- Removable front cover of a robot's base, below a laser scanner's slot. Datum: floor-plate top, at the body's foremost point on the centre line.
- Body outline: front arc R1,350, corners R78, 646 mm wide. The steel skin's lip ends 2 mm below the datum.
- Slot wall behind: a V from 130 mm back, 34 mm off centre, to 355 mm back, 323 mm off centre. Its point is a flat pillar, 68 mm wide and 108 mm back.
- Scanner head: 68 mm up; nothing may reach it.
- Depth camera: 95.5 x 23.5 mm front, centred 37 mm up, leaning back 8 degrees, about 40 mm behind the datum.
- Suspension arms, 183 to 253 mm off centre and from 102 mm back, rise to 52 mm.
- Wi-Fi and 433 MHz antenna underneath.
- Held by four 20 mm ABS posts, solvent-bonded to its underside: two 115 mm back and 80 mm off centre, two 260 mm back and 275 mm off centre. 4.2 mm screws enter them from below, through 6 mm holes in the floor plate that leave room for growth.
- Slides out forwards for service. Carries only itself; indoors, with 30 K of temperature change.
- 120 a year; no steel moulds.

Radio has to pass, so the cover is plastic. At 120 a year without steel moulds, vacuum forming over a simple tool suits it: 3 mm ABS, drawn to about 2.4 mm, then trimmed by router.

The top lies 62 mm up, 6 mm under the scanner and clear of the arms. From there the sides fall at 45 degrees to the body's outline, which also releases them from the tool. In the middle a pod brings the camera forward between two recesses. Its walls lean 8 degrees, like the camera, and its window is 98 x 26 mm.

ABS grows about 1.6 mm over 646 mm in 30 K. The edge therefore keeps 3 mm from the slot wall and laps over the steel lip with 2 mm below it, so it can move without buckling. Inside radii of 3 mm keep the sheet from thinning at the crests.

The part in build123d (millimetres):

```python
"""Nose. x runs to the rear and z up; the brief's datum lies at x = -460, y = 0, z = 0.
Constants ending in _Z are heights above the ground, which is 95 mm below the floor plate's top."""

import math
from build123d import *

UP = (0, 0, 1)
HALF_L, HALF_W = 460, 323
CORNER_R, FRONT_R = 78, 1350
LAND = 3  # flat between two rolled radii
SKIN = 1.5
NOSE_Z = 157
SLOT_END_X, SLOT_KNEE_X, SLOT_BLEND_R = -68, -105, 60
PILLAR_X, PILLAR_ROOT_X, PILLAR_Y = -352, -330, 34
NOSE_T, NOSE_FOOT_IN, NOSE_R, NOSE_TIP_X, POD_DRAFT = 2.4, 3, 3, -104, 8
NOSE_GAP = 3
NOTCH = [(-425, 105), (-384, 174), (-471, 246)]  # pod corner, root, mouth
WINDOW_Z, WINDOW_W, WINDOW_H, WINDOW_R = 132, 98, 26, 11
FLOOR_Z = 90
FLOOR_T = 5
BED_Z = FLOOR_Z + FLOOR_T


def corner_angle(land):
    """Half the angle of the front arc, which leaves room for the land and the corner."""
    reach = math.hypot(FRONT_R - CORNER_R, land)
    return math.degrees(math.asin((HALF_W - CORNER_R) / reach) - math.atan2(land, FRONT_R - CORNER_R))


def plan(inset, land=LAND):
    """The body's outline seen from above, drawn in by inset."""
    angle, r = corner_angle(land), CORNER_R - inset
    with BuildSketch() as outline:
        with BuildLine():
            edge = JernArc((inset - HALF_L, 0), (0, -1), FRONT_R - inset, angle)
            if land:
                edge = Line(edge @ 1, edge @ 1 + (edge % 1) * land)
            corner = JernArc(edge @ 1, edge % 1, r, 90 - angle)
            side = Line(corner @ 1, (HALF_L - CORNER_R, inset - HALF_W))
            rear = JernArc(side @ 1, (1, 0), r, 90)
            Line(rear @ 1, (HALF_L - inset, 0))
            mirror(about=Plane.XZ)
        make_face()
    return outline.sketch


def window(at, w, h, r=0, mode=Mode.SUBTRACT):
    with Locations(at):
        RectangleRounded(w, h, r, mode=mode) if r else Rectangle(w, h, mode=mode)


def mirrored(half):
    """A row of points on the right side, continued on the left."""
    return half + [(x, -y) for x, y in half[::-1]]


SLOT_LINE = [(SLOT_END_X, HALF_W), (SLOT_KNEE_X, HALF_W), (PILLAR_ROOT_X, PILLAR_Y), (PILLAR_X, PILLAR_Y)]


def nose_form(out):
    """The shape over which the nose is drawn (out = 0), or the nose's outside (out = its wall); z = 0 is the floor plate."""
    top, under = NOSE_Z - BED_Z - NOSE_T + out, NOSE_T - out
    lean = math.radians(POD_DRAFT)
    with BuildPart() as form:
        extrude(plan(NOSE_FOOT_IN + under * math.sqrt(2) - NOSE_T, land=0), top, dir=UP, taper=45)
        with BuildSketch(Plane.XY.offset(top)) as notch:
            Polygon(*mirrored(NOTCH + [(-HALF_L - 60, NOTCH[-1][1])]), align=None)
            offset(amount=under / math.cos(lean) + (top - NOSE_T) * math.tan(lean), kind=Kind.INTERSECTION)
            corners = notch.vertices().group_by(lambda v: round(abs(v.Y)))
            fillet(corners[0], NOSE_R + out + 1)
            fillet(notch.vertices().group_by(Axis.X)[-1], 14 - out)
        extrude(amount=-top, taper=POD_DRAFT, mode=Mode.SUBTRACT)
        crests = form.edges().filter_by(lambda e: e.center().Z > top - 0.01)
        flanks = form.edges().filter_by(lambda e: e.geom_type not in (GeomType.LINE, GeomType.CIRCLE) and e.bounding_box().size.Z > top / 2)
        fillet(crests + flanks, NOSE_R + out)
    return form.part


def nose_outline():
    """What the router leaves: out to the body's outline, and clear of the slot wall."""
    with BuildSketch() as outline:
        add(plan(0, land=0))
        with BuildSketch(mode=Mode.SUBTRACT) as behind:
            Polygon(*mirrored([(HALF_L, HALF_W)] + SLOT_LINE[1:]), align=None)
            fillet(behind.vertices().filter_by(lambda v: v.X == PILLAR_X), 2 * SKIN)
            fillet(behind.vertices().filter_by(lambda v: v.X == SLOT_KNEE_X), SLOT_BLEND_R)
            offset(amount=NOSE_GAP)
        with Locations((NOSE_TIP_X, 0)):
            Rectangle(HALF_L, 2 * HALF_W, align=(Align.MAX, Align.CENTER), mode=Mode.INTERSECT)
    return outline.sketch


with BuildPart() as nose:
    add(nose_form(NOSE_T))
    extrude(plan(-NOSE_T, land=0), NOSE_T, dir=UP)
    add(nose_form(0), mode=Mode.SUBTRACT)
    extrude(nose_outline(), NOSE_Z, dir=UP, mode=Mode.INTERSECT)
    with BuildSketch(Plane.YZ.offset(NOTCH[1][0])):
        window((0, WINDOW_Z - BED_Z), WINDOW_W, WINDOW_H, WINDOW_R, Mode.ADD)
    extrude(amount=-HALF_L, mode=Mode.SUBTRACT)

result = nose.part
```
